We need the blade for the upper, two-blade rotor of a 7.8 kg drone. The rotor is 580 mm across and turns clockwise seen from above, at 4,200 rpm in hover and 5,000 rpm at most. Each blade lifts 19 N in hover and 27 N at full speed.

Datum is the blade's pivot, a vertical pin 81 mm from the rotor's axis, on which it swings freely to find its own line. The blade carries a bronze bush, 9.9 mm outside and 4.5 mm long, bonded in. The bush turns between two cheeks 4.6 mm apart, and only bronze may rub on them. Behind the pivot the slot between the cheeks ends 13 mm away.

The blade must bear its own centrifugal pull at 60 °C. Weight must repeat closely from blade to blade. We use 240 a year and want them cheap, with no hand finishing of the profile.

Repeatable weight and a finished profile point to moulding. PPS with 40 % glass is stiff, and keeps about 150 MPa of strength at 60 °C. The mould parts along the chord and feeds from the root.

Length follows from the rotor: 290 − 81 = 209 mm from pivot to tip. The chord is 45 mm near the root and 21 mm at the tip, and the thickness falls from 4.4 to 1.9 mm, so most of the mass stays inboard. Pitch falls from 16° to 9.5°, since the tip moves faster. The edges end in a 0.8 mm land that the melt can fill.

The blade weighs about 31 g, centred 160 mm from the axis, and pulls 1.35 kN at 5,000 rpm. The root is 25 mm wide with a 10 mm hole, which leaves 66 mm²: 20 MPa on average and about 60 MPa at the hole's edge. At 4.4 mm thick it is 0.1 mm thinner than its bush is long, so it clears the cheeks.

The part in build123d (millimetres):

```python
"""Upper blade."""

import math
from build123d import *

FOLD_R = 58
GRIP_L = 23
ROOT_R, ROOT_T, ROOT_HOLE = 12.5, 4.4, 10  # 1.35 kN at 5,000 rpm gives 60 MPa at the hole's edge, of 150 at 60 C
BLADE_EDGE, ROTOR_R = 0.8, 290  # the edge is a land
BLADE_L = ROTOR_R - FOLD_R - GRIP_L
BLADE_ROWS = [(ROOT_R, ROOT_R, ROOT_R, ROOT_T, 0, 0), (30, 14.5, 29.5, 4.2, 15, 0.85), (40, 15, 30, 4, 16, 1), (70, 14.5, 26, 3.6, 15.5, 1),
              (120, 13, 20, 2.9, 13, 1), (170, 11.5, 15, 2.3, 11, 1), (BLADE_L, 10, 11, 1.9, 9.5, 1)]


def blade_stations(count=21):
    """The rows at even steps along the blade."""
    for k in range(count):
        x = ROOT_R + (BLADE_L - ROOT_R) * k / (count - 1)
        a, b = next(pair for pair in zip(BLADE_ROWS, BLADE_ROWS[1:]) if x <= pair[1][0] + 1e-6)
        yield [u + (v - u) * (x - a[0]) / (b[0] - a[0]) for u, v in zip(a, b)]


def aerofoil(hand, x, lead, trail, thick, pitch, shaped):
    sides = []
    for way, share in ((1, 0.85), (-1, 0.15)):
        points = []
        for u in (0, 0.03, 0.1, 0.2, 0.33, 0.5, 0.75, 1):
            y, swell = lead - u * (lead + trail), 2.6 * math.sqrt(u) * (1 - u)
            depth = shaped * (BLADE_EDGE / 2 + (thick - BLADE_EDGE) * share * swell) + (1 - shaped) * thick / 2
            points.append(Vector(x, hand * y, y * math.tan(math.radians(pitch)) + way * depth))
        sides.append(points)
    top, under = sides
    return Face(Wire([Edge.make_spline(top, parameters=list(range(8))), Edge.make_line(top[-1], under[-1]),
                      Edge.make_spline(under[::-1], parameters=list(range(8))), Edge.make_line(under[0], top[0])]))


hand = -1

with BuildPart() as piece:
    loft([aerofoil(hand, *row) for row in blade_stations()])
    with BuildSketch():
        Circle(ROOT_R)
        Rectangle(ROOT_R, 2 * ROOT_R, align=(Align.MIN, Align.CENTER))
        Circle(ROOT_HOLE / 2, mode=Mode.SUBTRACT)
    extrude(amount=ROOT_T / 2, both=True)

result = piece.part
```
